We need the closed side wall of a plug-in motor starter unit for a dry indoor cabinet. It also hangs the unit's door. Measure depth from the frame's rear, height from its floor, and width inward from this wall's outer face, all in mm.

The frame is 205 deep and 305 high. The back plate's flange outside, and the top and bottom plates' flanges inside, clamp the wall in a gap of 2. M4 screws pass through it into the inner flanges at depths 25, 68 and 192, heights 18 and 287. The back plate's bend fills the rear of the gap up to depth 4. The top and bottom plates' front lips lie at depths 203.5 to 205, below height 12 and above 279, and start 8 inward.

Two hinge leaves seat at depth 205, on M4 screws 13.5 inward at heights 25, 43, 225 and 243. The door weighs about 2 kg, with its middle 183 from the hinge axis. Its test button has a barrel of 14.5 diameter that reaches back to depth 203, centred 14.5 inward at height 150.5.

Plan for 20,000 a year.

The wall fills a 2 mm gap between flanges, so it is 2 mm DC01 sheet. At 20,000 a year a die pierces, taps and blanks it, and a brake folds its front edge inward.

That fold is 12 mm wide between the hinges. The hinge screws sit 13.5 mm inward and would miss it, so it widens at each hinge into a tab 24 wide and 50 high. The door pulls on the upper hinge with only 2 × 9.81 × 183 / 200 = 18 N. Each M4 thread has an extruded collar, which makes 3.7 mm of thread in 2 mm sheet.

Six 4.8 mm holes pass the frame screws. A 16 mm scallop in the fold clears the test button's barrel by 0.75 mm.

The plate is too large for our tumbler, so brushes break its long cut edges by 0.25 mm before it is painted.

CAD program (OpenSCAD, mm):

```openscad
// Side plate. Its front edge folds inward, and widens into a tab for each hinge.
// X is the depth and Y the height. Z points outward from the wall's inner face; the outer face, from which the brief measures width inward, is z = 2.
// EDGE, SIDE_X, STARTER_X and HINGE_X are measured from the middle of the unit's width.

$fn = 96;
eps = 0.01;

THICK = 2;  // sheet; every inside bend radius is one thickness
EDGE_BREAK = 0.25;  // what the brush takes off the cut edges; it misses the holes, and the short steps where the fold widens into its tabs
COLLAR_H = 1.7;  // extruded round an M4 thread
WIDTH = 355;
HEIGHT = 305;
DEPTH = 205;
EDGE = WIDTH / 2;
SIDE_X = EDGE - 2 * THICK;  // inner face of the side plate
PAN_SCREW = 18;
FRAME_HOLE = 4.8;
SIDE_SCREW_Y = [25, 68, 192];
PAN_SCREW_Z = [PAN_SCREW, HEIGHT - PAN_SCREW];
STARTER_X = 113.5;
BUTTON_PITCH = 95;
BUTTON_Z = 150.5;
TEST_X = -BUTTON_PITCH / 2;
HINGE_X = 183;
HINGE_ZS = [55, 255];
HINGE_SCREWS = [[-21, -12], [-21, -30]];
HINGE_SCREW_D = 4;
HINGE_TAB_W = 24;
HINGE_TAB = [-40, 10];
SIDE_FLANGE = 12;
SIDE_SCALLOP = 16;

front = DEPTH - 3 * THICK;
tabs = [for (level = HINGE_ZS) [for (z = HINGE_TAB) level + z]];
flange_length = tabs[1][1] - tabs[0][0];
flange_mid = (tabs[0][0] + tabs[1][1]) / 2;
low = THICK - HINGE_TAB_W - 1;  // the flange is trimmed from here up to its edges


// A rectangle between two x and two y, with corners of radius r, drawn in by inset.
module field(xs, ys, r, inset = 0) {
    offset(r = r - inset)
        translate([xs[0] + r, ys[0] + r])
            square([xs[1] - xs[0] - 2 * r, ys[1] - ys[0] - 2 * r]);
}

// All that lies within a face of the bent sheet, whose bend has radius r there; centred along y.
module fold(r, length, over = 0) {
    centre = [DEPTH - 2 * THICK, -THICK];
    rotate([90, 0, 0])
        linear_extrude(length, center = true)
            polygon([
                [front - 1 - over, low - over],
                [front - 1 - over, centre[1] + r],
                for (i = [0 : 24]) centre + r * [sin(i * 90 / 24), cos(i * 90 / 24)],
                [centre[0] + r, low - over]
            ]);
}

// Section of a cutter through the sheet, flared at both faces to break the edge that it leaves.
module gap(reach) {
    flare = reach + EDGE_BREAK + eps;
    polygon([
        [0, -eps], [flare, -eps],
        [reach, EDGE_BREAK], [reach, THICK - EDGE_BREAK],
        [flare, THICK + eps], [0, THICK + eps]
    ]);
}

// Trims the flange to a width between two y.
module trim(width, span) {
    translate([DEPTH - THICK, span[0], low - 1])
        rotate([0, -90, -90])
            linear_extrude(span[1] - span[0])
                gap(THICK - width - low + 1);
}

module bent_sheet() {
    difference() {
        hull() {
            fold(2 * THICK, flange_length - 2 * EDGE_BREAK);
            fold(2 * THICK - EDGE_BREAK, flange_length);
        }
        fold(THICK, flange_length + 2, 1);
        // broken inner edges at both ends
        for (side = [-1, 1])
            hull() {
                translate([0, side * (flange_length / 2 - EDGE_BREAK - eps / 2), 0])
                    fold(THICK, eps, 1);
                translate([0, side * (flange_length / 2 + 1.5 * eps), 0])
                    fold(THICK + EDGE_BREAK + eps, eps, 1);
            }
    }
}

module flange() {
    difference() {
        translate([0, flange_mid, 0]) bent_sheet();
        trim(HINGE_TAB_W, [tabs[0][0] - 1, tabs[1][1] + 1]);
        trim(SIDE_FLANGE, [tabs[0][1], tabs[1][0]]);
        // clears the test button
        translate([DEPTH - THICK, BUTTON_Z, STARTER_X - TEST_X - SIDE_X])
            rotate([0, 90, 0])
                rotate_extrude()
                    gap(SIDE_SCALLOP / 2);
    }
}

module base() {
    xs = [2 * THICK + 1, front];
    ys = [0, HEIGHT - 1];
    hull() {
        translate([0, 0, EDGE_BREAK])
            linear_extrude(THICK - 2 * EDGE_BREAK) field(xs, ys, 3);
        linear_extrude(THICK) field(xs, ys, 3, EDGE_BREAK);
    }
}

// Places its children at the inner end of each hinge screw's collar, along x.
module at_hinge_screws() {
    for (level = HINGE_ZS, screw = HINGE_SCREWS)
        translate([DEPTH - THICK - COLLAR_H, level + screw[1], HINGE_X + screw[0] - SIDE_X])
            rotate([0, 90, 0])
                children();
}

difference() {
    union() {
        base();
        flange();
        at_hinge_screws()
            cylinder(d = HINGE_SCREW_D + THICK, h = COLLAR_H + THICK / 2);
    }
    at_hinge_screws()
        translate([0, 0, -1])
            cylinder(d = HINGE_SCREW_D, h = COLLAR_H + THICK + 2);
    for (y = SIDE_SCREW_Y, z = PAN_SCREW_Z)
        translate([y, z, -1])
            cylinder(d = FRAME_HOLE, h = THICK + 2);
}
```
